At the foot of each rear leg of a convertible trolley, a cross rod has to be tied to the leg, and the frame has to come to rest when it slides down. One part does both. Positions are from the leg's axis and the top of the castor's head.

- Leg: 28 mm tube, crossed by an M8 bolt 21 mm up.
- Castor head: a flat steel disc 50 mm across.
- Cross rod: 12 mm, running side to side, 36 mm behind the leg's axis and 24 mm up.
- The sleeve that slides on the leg, 36 mm outside, lands 49 mm up with 980 N. This must not load the M8 bolt.
- The rod pulls with 980 N at each leg.
- It sits in plain view against chrome, in the wet.
- 40,000 a year.

The landing load should go straight down into the castor, so the part is a U whose two cheeks stand on the castor's head and rise 49 mm on each side of the leg. The sleeve's end lands on their top edges, and the bolt takes only the rod's pull.

It is pressed from 2.5 mm S235 in a progressive die and chromed to match the leg. The sleeve touches about 70 mm² of edge, which gives 14 MPa. The rod runs through both cheeks, but it is pulled from between the legs and bends, so the inner cheek bears most. Even at three times the pull, its hole sees 3 × 980 / (2.5 × 12) = 98 MPa. Neither calls for stronger steel.

The cheeks join behind the rod in a web 30 mm high, its outside 53 mm behind the leg's axis. That keeps the 12.3 mm rod holes over two sheet thicknesses from the bends, so they stay round. Below and above the web the cheeks slope back towards the leg.

The part in CadQuery (millimetres):

```python
"""Collar. Its cheeks stand on the castor's head, and carry the sleeve in the platform position."""

import cadquery as cq

SHEET = 2.5
BEND_R = 2.5
M8_HOLE = 8.5
LEG_D = 28
CASTOR_H = 155
COLLAR_H, COLLAR_BACK, COLLAR_BOLT_Z = 49, 53, 176
ROD_AT = (36, 179)
ROD_D = 12

width = LEG_D + 2 * SHEET
bend, z = COLLAR_BACK - SHEET - BEND_R, ROD_AT[1] - CASTOR_H
corners = [(-12, 0, 2), (24, 0, 5), (bend - 4, z - 15, 3), (bend, z - 15, 0), (bend, z + 15, 0), (bend - 4, z + 15, 3), (20, COLLAR_H, 5), (-12, COLLAR_H, 3)]
holes = [(0, COLLAR_BOLT_Z - CASTOR_H, M8_HOLE), (ROD_AT[0], z, ROD_D + 0.3)]

# One cheek, through corners (y, z, radius), less round holes (y, z, diameter)
cheek = (
    cq.Workplane("YZ", origin=(LEG_D / 2, 0, 0))
    .polyline([corner[:2] for corner in corners])
    .close()
    .extrude(SHEET)
)
for u, v, radius in corners:
    if radius:
        corner_edge = cq.selectors.NearestToPointSelector(((width - SHEET) / 2, u, v))
        cheek = cheek.edges("|X").edges(corner_edge).fillet(radius)
for u, v, diameter in holes:
    cheek = cheek.cut(cq.Workplane("YZ").center(u, v).circle(diameter / 2).extrude(width))

# The web and its two bends, whose ends run 1 mm into the cheeks
outer, inner = width / 2, width / 2 - SHEET
flat = inner - BEND_R
web = (
    cq.Workplane("XY", origin=(0, 0, z - 15))
    .moveTo(-outer, bend - 1)
    .lineTo(-outer, bend)
    .tangentArcPoint((-flat, COLLAR_BACK), relative=False)
    .lineTo(flat, COLLAR_BACK)
    .tangentArcPoint((outer, bend), relative=False)
    .lineTo(outer, bend - 1)
    .lineTo(inner, bend - 1)
    .lineTo(inner, bend)
    .tangentArcPoint((flat, COLLAR_BACK - SHEET), relative=False)
    .lineTo(-flat, COLLAR_BACK - SHEET)
    .tangentArcPoint((-inner, bend), relative=False)
    .lineTo(-inner, bend - 1)
    .close()
    .extrude(30)
)

result = web.union(cheek).union(cheek.mirror("YZ"))
```
